A balance bar across the front of a rover links its left and right wheel sets. We need the block for each tip of that bar, the same for both sides.

Datum: the bar's pivot, y outward along the bar, x forward. A 9.525 mm square steel spine runs along x = -17 and stops at y = 170. A vertical 2.9 mm screw can cross it at y = 122.

A rod end's ball sits at x = 0, y = 190. It is held by an M5 × 45 bolt along y, with a spacer between the ball and your outer face at y = 182. The rod pushes and pulls fore and aft with about 60 N. The bar swings ±5°.

The middle block ends at y = 62. The block stands in the open, and 10 are needed a year.

The bolt needs a nut inside the block, and nobody can hold a spanner there. So the lock nut slides in from the front through a slot 8.2 mm high, which keeps it from turning. The slot's closed end stops it on the bolt's line. A slot from the back, across the spine's socket, would let the spine shut the nut in. But the spine passes 7.6 mm behind the nut, which could slide back that far, and the bolt would miss it. From the front the nut lies only 2.4 mm deep, so a screwdriver's tip holds it against the slot's end until the bolt has caught it.

The block runs from y = 111 to 182. It is 19 mm wide around the spine and widens to 33 mm at the tip, where the bolt lies 17 mm ahead of the spine. The socket has 0.24 mm of play and holds the spine over 59 mm. With 60 N at the ball, the reaction at its inner end is only about 60 × 20/59 = 20 N.

I print it flat in PETG, 16 mm thick, so the rod's force lies within the layers. The shape is the same above and below its middle plane, so turning it over gives the other side.

The model, in build123d:

```python
"""Differential end."""

import math
from build123d import *

PILOT = {2.2: 1.8, 2.9: 2.4, 3.5: 2.9}  # for tapping screws
BAR_H = 16
BAR_BACK = -26
BAR_HALF = 182
SPINE, SPINE_X = 9.525, -17
SPINE_HALF, SPINE_PINS, EYE_NUT_Y = 170, (48, 122), 156
ADD, CUT = Mode.ADD, Mode.SUBTRACT
HERE, MIDDLE = Location(), [(0, 0)]
SKETCH_ON = {"z": Plane.XY, "x": Plane.YZ, "y": Plane.XZ}


def polar(r, angle, centre=(0, 0)):
    return centre[0] + r * math.cos(math.radians(angle)), centre[1] + r * math.sin(math.radians(angle))


def ring_of(r, count, start=0):
    return [polar(r, start + 360 * k / count) for k in range(count)]


def level(axis, at):
    """The sketch plane across an axis: its coordinates are x, y or y, z or x, z."""
    return SKETCH_ON[axis].offset(-at if axis == "y" else at)


def block(xs, ys, zs, mode=ADD, at=HERE):
    with Locations(at * Pos(sum(xs) / 2, sum(ys) / 2, sum(zs) / 2)):
        Box(abs(xs[1] - xs[0]), abs(ys[1] - ys[0]), abs(zs[1] - zs[0]), mode=mode)


def boss(d, lo, hi, spots=MIDDLE, axis="z", mode=ADD, at=HERE):
    with Locations(*[at * level(axis, (lo + hi) / 2).location * Pos(*spot) for spot in spots]):
        Cylinder(d / 2, abs(hi - lo), mode=mode)


def holes(d, lo, hi, spots=MIDDLE, axis="z", at=HERE):
    boss(d, lo, hi, spots, axis, CUT, at)


def pad(sketch, lo, hi, axis="z", mode=ADD, at=HERE):
    """Extrudes a sketch, or a list of corners, along an axis."""
    shape = Face(Wire.make_polygon(sketch)) if isinstance(sketch, list) else sketch
    plane = Plane(at * level(axis, (lo + hi) / 2 + abs(hi - lo) * (0.5 if axis == "y" else -0.5)).location)
    extrude(plane * shape, amount=abs(hi - lo), dir=plane.z_dir, mode=mode)


def hexagon(flats):
    return ring_of(flats / math.sqrt(3), 6)


def spine_socket(lo, hi, pins):
    half = SPINE / 2 + 0.12
    block((SPINE_X - half, SPINE_X + half), (lo, hi), (-half, half), CUT)
    holes(PILOT[2.9], -BAR_H, BAR_H, [(SPINE_X, y) for y in pins])


with BuildPart() as end:
    pad([(BAR_BACK, 111), (-7, 111), (-7, 130), (7, 146), (7, BAR_HALF), (BAR_BACK, BAR_HALF)], -BAR_H / 2, BAR_H / 2)
    chamfer(end.edges(), 1)
    spine_socket(111, SPINE_HALF + 0.5, SPINE_PINS[1:])
    holes(5.2, 147, BAR_HALF, axis="y")
    pad([(7, -4.1), (7, 4.1), *hexagon(8.2)[2:5]], EYE_NUT_Y - 6.6, EYE_NUT_Y, "y", CUT)  # the nut goes in from the front, and stops on the bolt's line

result = end.part
```
